- Closes the back of a mains-powered keyboard, ties its two wooden ends together and carries the sockets. 1,000 a year, indoors.
- Datum: x from the middle, y back from the front edge, z up from the table.
- Ends: inner faces at x ±421; an M3 screw through each at y 279.8, z 73. A bracket on each fills z 25 to 47, up to y 282.
- Base: underside z 13, rear edge y 285.5; pilot holes for 3.5 mm screws at y 271.3, x 0, ±198, ±396.
- Lid: its skirt hangs outside, inner face y 287.3, down to z 66. M3 screws at z 73, same five x. Leaning on it can bring 150 N down through them.
- At z 46: C14 inlet, x 360, cutout 27.5 × 20, M3 screws 20 mm either side; fuse holder, x 315, 12.2 mm hole with a flat 5.4 mm from its axis, towards the middle; jack, x −330, 9.7 mm.
- Two M4 earth studs, x 266 and 288, z 46.

The panel has to join four neighbours and earth the mains, so it is one folded sheet: 1.21 mm steel DC01, laser-cut, bent and painted, with the stud seats masked.

A 24 mm flange goes under the base and takes five screws. With all 150 N on the panel, evenly shared, each carries 30 N, about 16 mm from the fold. On a 60 mm strip of flange that is 480 / 14.6 = 33 MPa, well within the steel.

A 12.2 mm flange at each end lies against the wood and takes the cross screw. It starts at z 50, over the bracket. The rest of the sheet stops 0.4 mm short of each end, so only the flanges set the width, and the corners are relieved for bending.

The top edge is at z 80, which gives 14 mm of overlap behind the skirt. All M3 holes are 4.2 mm, for clinched nuts, since nobody can hold a loose nut inside a closed case. The flat in the fuse hole stops the holder from turning.

CAD program (OpenSCAD, mm):

```openscad
// Rear panel.

$fn = 96;

INNER = 421;
SHEET = 1.21;
BEND_R = 1.2;
SHEET_END = INNER - 0.4;
BASE_Z = 13;
LID_Y = [159.5, 288.5];
UNDERLAP = 24;
REAR_Y = LID_Y[1] - SHEET;
REAR_TOP = 80;
FLANGE = 12.2;
REAR_FLANGE_Z = [50, REAR_TOP];
RELIEF = 3;
TIE_IN = 7.5;
TIE_Z = 73;
CLEAR = 4;
PRESS_HOLE = 4.2;  // for M3 self-clinching nuts
PANEL_X = [-396, -198, 0, 198, 396];
REAR_SCREWS = [for (x = PANEL_X) [x, REAR_Y - 16]];
LID_SCREWS = [for (x = PANEL_X) [x, 73]];
SOCKET_Z = 46;
INLET_X = 360;
FUSE_X = 315;
JACK_X = -330;
INLET_HOLE = [27.5, 20];  // IEC 60320 C14
FUSE_HOLE = 12.2;  // 5 x 20 fuse
JACK_HOLE = 9.7;  // 6.35 mm jack
STUD_HOLE = 4;  // M4 clinch stud
FUSE_FLAT = 5.3;  // from the holder's axis to the flat that keeps it from turning
INLET_SCREWS = [for (x = [-20, 20]) [INLET_X + x, SOCKET_Z]];
EARTHS = [
    [288, SOCKET_Z],  // inlet
    [266, SOCKET_Z],  // panel
];

low = BASE_Z - SHEET;
bend = SHEET + BEND_R;
under = REAR_Y - UNDERLAP;
depth = REAR_Y - FLANGE;
eps = 0.01;

// A side view (y, z) between two y and two z, rounded at the low rear corner.
module side_outline(y, z, r) {
    hull() {
        translate([y[0], z[0]])
            square([y[1] - y[0] - r, z[1] - z[0]]);
        translate([y[0], z[0] + r])
            square([y[1] - y[0], z[1] - z[0] - r]);
        translate([y[1] - r, z[0] + r])
            circle(r);
    }
}

// A plan view (x, y) centred on x, between two y, rounded at both rear corners.
module plan_outline(width, y, r) {
    hull() {
        translate([-width / 2, y[0]])
            square([width, y[1] - y[0] - r]);
        for (side = [-1, 1])
            translate([side * (width / 2 - r), y[1] - r])
                circle(r);
    }
}

// the back, with its foot folded in under the case
module back() {
    rotate([90, 0, 90])
        linear_extrude(2 * SHEET_END, center = true)
            difference() {
                side_outline([under, REAR_Y], [low, REAR_TOP], bend);
                side_outline([under - eps, REAR_Y - SHEET], [BASE_Z, REAR_TOP + eps], BEND_R);
            }
}

// room for the end folds
module relief() {
    for (side = [-1, 1])
        translate([side * (INNER - bend / 2), REAR_Y, (REAR_FLANGE_Z[0] + REAR_FLANGE_Z[1]) / 2])
            cube([bend, 2 * bend, REAR_FLANGE_Z[1] - REAR_FLANGE_Z[0] + 2 * RELIEF], center = true);
}

// the flanges at both ends
module flanges() {
    translate([0, 0, REAR_FLANGE_Z[0]])
        linear_extrude(REAR_FLANGE_Z[1] - REAR_FLANGE_Z[0])
            difference() {
                plan_outline(2 * INNER, [depth, REAR_Y], bend);
                plan_outline(2 * (INNER - SHEET), [depth - eps, REAR_Y - SHEET], BEND_R);
            }
}

module tie_holes() {
    translate([0, REAR_Y - TIE_IN, TIE_Z])
        rotate([0, 90, 0])
            cylinder(h = 2 * (INNER + 1), d = PRESS_HOLE, center = true);
}

module foot_holes() {
    for (p = REAR_SCREWS)
        translate([p[0], p[1], low - 1])
            cylinder(h = SHEET + 2, d = CLEAR);
}

module inlet() {
    offset(r = 2)
        offset(delta = -2)
            square(INLET_HOLE, center = true);
}

module fuse() {
    difference() {
        circle(d = FUSE_HOLE);
        translate([-FUSE_FLAT - 0.1 - 1, 0])
            square([2, FUSE_HOLE], center = true);
    }
}

// the openings in the back, drawn in x and z
module rear_holes() {
    translate([0, REAR_Y + eps, 0])
        rotate([90, 0, 0])
            linear_extrude(SHEET + 2 * eps) {
                for (p = concat(LID_SCREWS, INLET_SCREWS))
                    translate(p) circle(d = PRESS_HOLE);
                translate([INLET_X, SOCKET_Z]) inlet();
                translate([FUSE_X, SOCKET_Z]) fuse();
                translate([JACK_X, SOCKET_Z]) circle(d = JACK_HOLE);
                for (p = EARTHS)
                    translate(p) circle(d = STUD_HOLE);
            }
}

difference() {
    union() {
        difference() {
            back();
            relief();
        }
        flanges();
    }
    tie_holes();
    foot_holes();
    rear_holes();
}
```
